- Holds 40 contacts for two stacked module ports. Four per cage, 800,000 a year.
- Datum: x from the cage's rear, y from the column's centre, z from its top; board at z 25.5, with plain holes of 1.6, places free.
- Module cards, 1.0 thick, enter at z 6.45 and 18.75. Nose faces at x 24.1, each nose at most 11.2 x 4.5; slots 9.4 x 1.3, at least 6 deep.
- Ten wafers, 0.8 thick, enter from behind, x 0.3 to 13.75. Each has three keys 1.0 high: at z 2.2, 11.9 and 21.6, or at 3.6, 13.3 and 23.0, in turn. Their beams lie 1.05 either side of each card's middle and spread outwards. The beams' tips lie 0.2 off their wafer's middle: towards +y on a card's roof side, towards -y on its board side.
- Cage walls at y ±7.0, roof to z 0.25. Wall tabs 3.2 wide reach 0.75 in at x 7.3, z 7.2 and x 12.5, z 4.2.
- A spring stands on the face at x 14.6, near the roof and the board; modules push with up to 22 N each.
- Pressed into the board from the roof; -40 to +85 C, V-0.

No solder heat reaches this piece, so PBT-GF30 V0 will do. It is injection moulded with 0.5 degrees of draft; slides form the sole and the crown.

The wafer pocket is 8.15 wide at its front for a stack of 8.0, and small crush ribs centre the stack near the board. The front wall is 0.85 thick. Its key windows are 0.96 high for keys of 1.0, so each wafer is held by a 0.04 press fit. The two kinds have windows at different heights, so a wrong wafer stands proud.

The noses are 11.0 x 4.4 with slots 6.3 deep, and funnels lead the card in. Combs with tapered teeth part the beam tips.

Side ribs bear the spring's feet, and one lies between the wall tabs, which locates the housing in height. Two posts, 1.55 across and 3.8 long, stand diagonally on the sole and find their holes first.

CAD program (FreeCAD, mm):

```python
"""Connector housing."""

import FreeCAD as App
import Part
from FreeCAD import Vector
from math import radians, tan

T, R = 0.25, 0.25  # sheet, inside radius
LENGTH, HEIGHT = 62.5, 25.2
PORT_W, PORT_H = 14.0, 8.95
MID = HEIGHT / 2
BELLY = MID - T - PORT_H  # from mid-height to the belly side of a port
RIM = HEIGHT - T - R  # wall edges end where the bends over them begin
FLOOR_REAR = 14.6
GUIDES = [(7.3, 7.2), (12.5, 4.2)]
COLLAR_T = 0.05
DRAFT = 0.5
BACK, FACE = T + 0.05, FLOOR_REAR
SOLE = HEIGHT + COLLAR_T + T  # the board's face: level with the tabs that are clinched over the collar
HOUSING_W, CORE_W, HOUSING_WALL = PORT_W - 0.2, 11.5, 1.2
NOSE_X, NOSE_W, NOSE_H = LENGTH - 38.4, 11.0, 4.4  # a module's shoulder passes 2.25 over its card
CARD = BELLY + 2.75  # from mid-height to a slot's middle, which is level with the card of a module that rests on its separator plate
SLOT_W, SLOT_H, SLOT_DEPTH, CHAMBER_H, CHAMBER_X = 9.4, 1.3, 6.3, 2.95, NOSE_X - 1.6
POSTS, POST_D, POST_H, POST_TIP, POST_LEAD = [(1.2, -5.5), (8.7, 5.5)], 1.55, 3.8, 0.9, 1.1
WAFERS, WAFER_T = 10, 0.8
WAFER_REAR, WAFER_FRONT = 1.15, 13.75
NOTCHES, NOTCH_Y, NOTCH_DEPTH = [(3.5, 7.4), (10.3, WAFER_FRONT)], 5.2, 2.5
SOLE_FRONT, NICK, NICK_W = FACE - 0.45, (7.7, 9.1), 0.4
POCKET_W, POCKET_Z = WAFERS * WAFER_T + 0.15, BACK + HOUSING_WALL
BEARER = MID - 3.2  # from mid-height to the ribs that the kick-out bows stand on
WAFER_KEYS = [[MID + level + step for level in (-9.7, 0, 9.7)] for step in (-0.7, 0.7)]  # a wafer of the wrong kind stands proud
WAFER_KEY_H, KEY_GRIP = 1.0, 0.04
CRUSH_Z, CRUSH_W, CRUSH = SOLE - 1.6, 0.4, 0.025
JOG = 0.2
ROWS = [(MID + port * CARD, side) for port in (-1, 1) for side in (-1, 1)]  # card height, and the side that the beam lies on


def span(x0, x1, y0, y1, z0, z1):
    """Makes a box between three pairs of limits."""
    corner = Vector(min(x0, x1), min(y0, y1), min(z0, z1))
    return Part.makeBox(abs(x1 - x0), abs(y1 - y0), abs(z1 - z0), corner)


def drafted(x0, x1, y0, y1, z0, z1, taper=DRAFT):
    """Makes a block that narrows on all four sides from x0 to x1."""
    d = abs(x1 - x0) * tan(radians(taper))
    low, high = (y0, y1, z0, z1), (y0 + d, y1 - d, z0 + d, z1 - d)
    if x1 < x0:
        x0, x1, low, high = x1, x0, high, low
    # a wedge narrows along its y, which is turned to x here; its x becomes z and its z becomes y
    wedge = Part.makeWedge(
        low[2], x0, low[0], high[0], high[2],
        low[3], x1, low[1], high[1], high[3],
    )
    return wedge.rotated(Vector(0, 0, 0), Vector(1, 1, 1), -120)


def drafted_at(x0, x1, y, z, width, height, taper=DRAFT):
    """Makes a drafted block that is centred on y and z."""
    return drafted(x0, x1, y - width / 2, y + width / 2, z - height / 2, z + height / 2, taper)


def card_slots():
    """The two card slots with their funnels."""
    grow = 2 * SLOT_DEPTH * lean
    slots = [
        drafted_at(NOSE_X, NOSE_X - SLOT_DEPTH, 0, z, SLOT_W - 0.05 + grow, SLOT_H - 0.05 + grow)
        for z in cards
    ]
    funnels = [drafted_at(NOSE_X, NOSE_X - 0.6, 0, z, SLOT_W + 0.7, SLOT_H + 0.7, 35) for z in cards]
    return slots[0].multiFuse(slots[1:] + funnels)


def wafer_places(kind):
    return [((WAFERS - 1) / 2 - i) * WAFER_T for i in range(kind, WAFERS, 2)]


half, lean = HOUSING_W / 2, tan(radians(DRAFT))
cards = [MID + s * CARD for s in (-1, 1)]

body = drafted(BACK, FACE, -CORE_W / 2, CORE_W / 2, 0, SOLE + 1)

# three ribs: two bear the kick-out bows, one lies between the guide tabs
for z0, z1 in (
    (0, MID - BEARER),
    (GUIDES[1][1] + T / 2 + 0.05, GUIDES[0][1] - T / 2 - 0.1),
    (MID + BEARER, SOLE + 1),
):
    body = body.fuse(drafted(BACK, FACE, -half, half, z0, z1))

# flat under the roof, where the press bears
body = body.common(span(0, 2 * FACE, -HOUSING_W, HOUSING_W, BACK, SOLE))

# noses
noses = [drafted_at(FACE, NOSE_X, 0, z, NOSE_W, NOSE_H) for z in cards]
body = body.multiFuse(noses).removeSplitter()
tips = [face for face in body.Faces if face.BoundBox.XMin > NOSE_X - 0.01]
body = body.makeChamfer(0.2, [edge for face in tips for edge in face.Edges])

# wafer pocket
grow = (WAFER_FRONT - BACK) * lean
pocket = drafted(
    BACK, WAFER_FRONT,
    -POCKET_W / 2 - grow, POCKET_W / 2 + grow, POCKET_Z - grow, SOLE + 1,
)
body = body.cut(pocket)

# beam chambers
for z in cards:
    body = body.cut(drafted_at(WAFER_FRONT, CHAMBER_X, 0, z, POCKET_W, CHAMBER_H))

# windows for the wafers' keys
window_w, window_h = WAFER_T + 0.02, WAFER_KEY_H - KEY_GRIP
windows = [
    span(WAFER_FRONT, FACE, y - window_w / 2, y + window_w / 2, z - window_h / 2, z + window_h / 2)
    for kind in (0, 1) for y in wafer_places(kind) for z in WAFER_KEYS[kind]
]
body = body.cut(windows)

# crush ribs
crest, root = WAFERS * WAFER_T / 2 - CRUSH, POCKET_W / 2 + grow
for s in (-1, 1):
    outline = [(BACK, s * root), (WAFER_REAR + 0.5, s * crest), (WAFER_FRONT, s * crest), (WAFER_FRONT, s * root), (BACK, s * root)]
    wire = Part.makePolygon([Vector(x, y, CRUSH_Z - CRUSH_W / 2) for x, y in outline])
    body = body.fuse(Part.Face(wire).extrude(Vector(0, 0, CRUSH_W)))

# combs whose tapered teeth part the beams' tips
for z, side in ROWS:
    comb = [
        drafted_at(
            CHAMBER_X, CHAMBER_X - 0.9,
            (i - (WAFERS - 2) / 2) * WAFER_T - side * JOG, z + side * (CHAMBER_H + SLOT_H) / 4,
            WAFER_T / 2, (CHAMBER_H - SLOT_H) / 2 + 0.3, 6,
        )
        for i in range(WAFERS - 1)
    ]
    body = body.multiFuse(comb)

body = body.cut(card_slots())

for s in (-1, 1):
    for x0, x1 in NOTCHES:
        body = body.cut(span(x0, x1, s * NOTCH_Y, s * half, SOLE - NOTCH_DEPTH, SOLE))

for limits in (
    (SOLE_FRONT, FACE, -half, half),
    (*NICK, -POCKET_W / 2 - NICK_W, 0),
    (WAFER_FRONT, FACE, -half, -NOTCH_Y),
    (WAFER_FRONT, FACE, -POCKET_W / 2, POCKET_W / 2),
    (WAFER_FRONT, FACE, NOTCH_Y, half),
):
    body = body.cut(span(*limits, RIM, SOLE))

for x, y in POSTS:  # for drilled holes of 1.6
    shank = Part.makeCone(POST_D / 2, POST_D / 2 - 0.03, POST_H - POST_LEAD, Vector(x, y, SOLE))
    lead = Part.makeCone(POST_D / 2 - 0.03, POST_TIP / 2, POST_LEAD, Vector(x, y, SOLE + POST_H - POST_LEAD))
    body = body.fuse(shank.fuse(lead))

result = body.removeSplitter()
Part.show(result)
```
